This lid closes the terminal box on a motor and is opened whenever the power cable is connected. 1,500 a year; it must keep out water jets.

Heights are from the box's underside and positions from its middle, with x toward the cable wall. The box's rim lies in a plane 36 mm high at the middle, rising 18 degrees toward +x. The box is 100 mm square, and the lid may cover it from x = −50 to 47. Two M5 threads stand in corner posts at (−44.5, 44.5) and (41.5, −44.5); the other two inside corners are free. A soft gasket, 2 mm thick, seals at 1.3 mm.

Terminals and their guard reach 44 mm, and loose leads about 50 mm. Stay below 75 mm. With two screws only, the lid must still go on in the right place and seat without rocking the gasket gap.

The gasket gap should not depend on how hard someone turns the screws. The lid therefore stands metal to metal on a pad of 7 mm radius round each screw, and the rest of its rim is set back 1.3 mm.

Two screws cannot guide a lid until they have found their threads. In each free corner a 6 mm peg, 3 mm long, therefore reaches into the box's inside corner with roughly 0.5 mm of play and brings the holes nearly into line.

It is a gravity die casting in A356 that parts on the sloping rim. Walls are 3.5 mm and the rim is 4 mm thick, stiff enough to press a soft gasket in the corners without screws. The crown is level at 62 mm, with 58.5 mm inside, so the leads have room. It is scalloped round the two screws, whose heads sit on flat seats outside the sealed room. The rim is milled in one tilted set-up that leaves pads and pegs standing.

CAD program (build123d, mm):

```python
"""Box lid. It stands on a pad round each screw, and a peg in each plain corner locates it in the box; the rest of its rim is set back for the gasket."""

from math import copysign, cos, radians, sin, tan
from build123d import *

DRAFT = 1
CORE_DRAFT = 2
CAST_FILLET = 3
M5_HOLE = 5.5
BOX = 100
BOX_CORNER = 2
JOINT_H, JOINT_SLOPE = 36, 18
BOX_FILLET = 1.5
GASKET_GAP = 1.3
LID_TOP, LID_TO_X, LID_FLANGE, LID_INSET, LID_LEDGE, LID_EDGE = 62, 47, 4, 0.8, 2, 1.8
LID_SCREWS = [(-44.5, 44.5), (41.5, -44.5)]
SCALLOP_R, SCALLOP_OUT, SEAT_R, SEAT_RISE = 8, 2, 9.5, 1.5
SCALLOPS = [(x + copysign(SCALLOP_OUT, x), y + copysign(SCALLOP_OUT, y)) for x, y in LID_SCREWS]
LID_WALL = 3.5
LID_PAD_R = 7
LID_PEGS, PEG_D, PEG_L, PEG_LEAD_IN, PEG_BOSS_R = [(-41.5, -41.5), (37.7, 42)], 6, 3, 0.8, 5.5
UP = (Align.CENTER, Align.CENTER, Align.MIN)
DOWN = (Align.CENTER, Align.CENTER, Align.MAX)


def slope(angle):
    return tan(radians(angle))


def half_section(points, rounds=()):
    """The section of a turned shape from (radius, z) points; rounds gives (index, radius) of rounded corners."""
    with BuildSketch(Plane.XZ) as section:
        Polygon(*points, align=None)
        for index, radius in rounds:
            fillet(section.vertices().sort_by_distance((*points[index], 0))[0], radius)
    return section.sketch


def joint_height(x):
    return JOINT_H + x * slope(JOINT_SLOPE)


def joint_plane(lift=0.0):
    """The sloping face between box and lid, or a face that much above it."""
    return Plane(origin=(0, 0, JOINT_H), x_dir=(cos(radians(JOINT_SLOPE)), 0, sin(radians(JOINT_SLOPE))),
                 z_dir=(-sin(radians(JOINT_SLOPE)), 0, cos(radians(JOINT_SLOPE)))).offset(lift)


def plan(x0, x1, half_y, corner, z=0.0, notch=0.0):
    """A rectangle at height z with round corners; notch first scallops it round the lid screws."""
    with BuildSketch(Plane.XY.offset(z)) as outline:
        with Locations(((x0 + x1) / 2, 0)):
            Rectangle(x1 - x0, 2 * half_y)
        if notch:
            with Locations(*[Location(at, 0 if at[0] > 0 else 180) for at in SCALLOPS]):
                Circle(notch, mode=Mode.SUBTRACT)
        fillet(outline.vertices().filter_by(lambda v: min(abs(v.X - x0), abs(v.X - x1), abs(abs(v.Y) - half_y)) < 0.01), corner)
    return outline.sketch


def lid_seat(x):
    """The height of the seat under a lid screw's head."""
    return round(joint_height(x) + (GASKET_GAP + LID_FLANGE) / cos(radians(JOINT_SLOPE)) + SEAT_RISE)


def lid_level(z, inset, corner, notch=0, ledge=LID_LEDGE):
    """The lid's plan at height z, that far inside its rim and a ledge on three sides, narrowing upward by the draft."""
    lean = (z - JOINT_H) * slope(DRAFT)
    return plan(-BOX / 2 + inset + ledge + lean, LID_TO_X - inset - lean, BOX / 2 - inset - ledge - lean, corner, z, notch and notch + lean)


def lid_skin():
    """The outside of the lid, running on below its joint: a rim, two screw seats, and a crown that is scalloped round them."""
    with BuildPart() as crown:
        loft([lid_level(z, LID_INSET, LID_EDGE + 0.2, SCALLOP_R) for z in (0, LID_TOP)], ruled=True)
        fillet(crown.faces().sort_by(Axis.Z)[-1].edges(), LID_EDGE)
    with BuildPart() as rim:
        with Locations(joint_plane(GASKET_GAP + LID_FLANGE)):
            Box(2 * BOX, 2 * BOX, BOX, align=DOWN)
        for (x, y), scallop in zip(LID_SCREWS, SCALLOPS):
            with Locations((*scallop, lid_seat(x))):
                Cone(SEAT_R + 2 * LID_FLANGE * slope(CORE_DRAFT), SEAT_R, 2 * LID_FLANGE, align=DOWN)
    with BuildPart() as skin:
        loft([lid_level(z, 0.2, BOX_CORNER + 0.5, ledge=0) for z in (0, LID_TOP)], ruled=True)
        add(rim.part, mode=Mode.INTERSECT)
        add(crown.part)
    return skin.part


def peg_boss(x, y):
    """The column in a plain corner of the lid, out of whose end a peg is milled."""
    foot = joint_height(x) - 3 * PEG_L
    with BuildPart() as boss:
        with Locations((x + PEG_L * slope(JOINT_SLOPE) / 2, y, foot)):
            Cone(PEG_BOSS_R, PEG_BOSS_R + (LID_TOP - foot) * slope(CORE_DRAFT), LID_TOP - foot, rotation=(0, 0, 0 if x > 0 else 180), align=UP)
    return boss.part


def lid_room():
    with BuildPart() as room:
        loft([lid_level(z, LID_INSET + LID_WALL, CAST_FILLET) for z in (0, LID_TOP - LID_WALL)], ruled=True)
        with Locations(*SCALLOPS):
            Cone(SCALLOP_R + LID_WALL - JOINT_H * slope(DRAFT), SCALLOP_R + LID_WALL + (LID_TOP - JOINT_H) * slope(DRAFT), LID_TOP, align=UP, mode=Mode.SUBTRACT)
        fillet(room.faces().sort_by(Axis.Z)[-1].edges(), BOX_FILLET)
        add([peg_boss(*at) for at in LID_PEGS], mode=Mode.SUBTRACT)
    return room.part


def on_slope(x):
    return x / cos(radians(JOINT_SLOPE))


LID_PADS = [(on_slope(x), y) for x, y in SCALLOPS]
PEG_PLACES = [(on_slope(x), y) for x, y in LID_PEGS]


def turned(points, rounds=()):
    with BuildPart() as part:
        revolve(half_section(points, rounds), Axis.Z)
    return part.part


with BuildPart() as lid:
    add(lid_skin())
    add(lid_room(), mode=Mode.SUBTRACT)
    split(bisect_by=joint_plane(), keep=Keep.TOP)
    with BuildSketch(joint_plane()):
        Rectangle(2 * BOX, 2 * BOX)
        with Locations(*LID_PADS):
            Circle(LID_PAD_R, mode=Mode.SUBTRACT)
    extrude(amount=GASKET_GAP, mode=Mode.SUBTRACT)
    with Locations(joint_plane()):
        with Locations(*PEG_PLACES):
            add(turned([(0, -PEG_L), (PEG_D / 2 - PEG_LEAD_IN, -PEG_L), (PEG_D / 2, PEG_LEAD_IN - PEG_L), (PEG_D / 2, GASKET_GAP + 1), (0, GASKET_GAP + 1)]))
    with Locations(*[(x, y, lid_seat(x)) for x, y in LID_SCREWS]):
        Cylinder(M5_HOLE / 2, 3 * LID_FLANGE, align=DOWN, mode=Mode.SUBTRACT)

result = lid.part
```
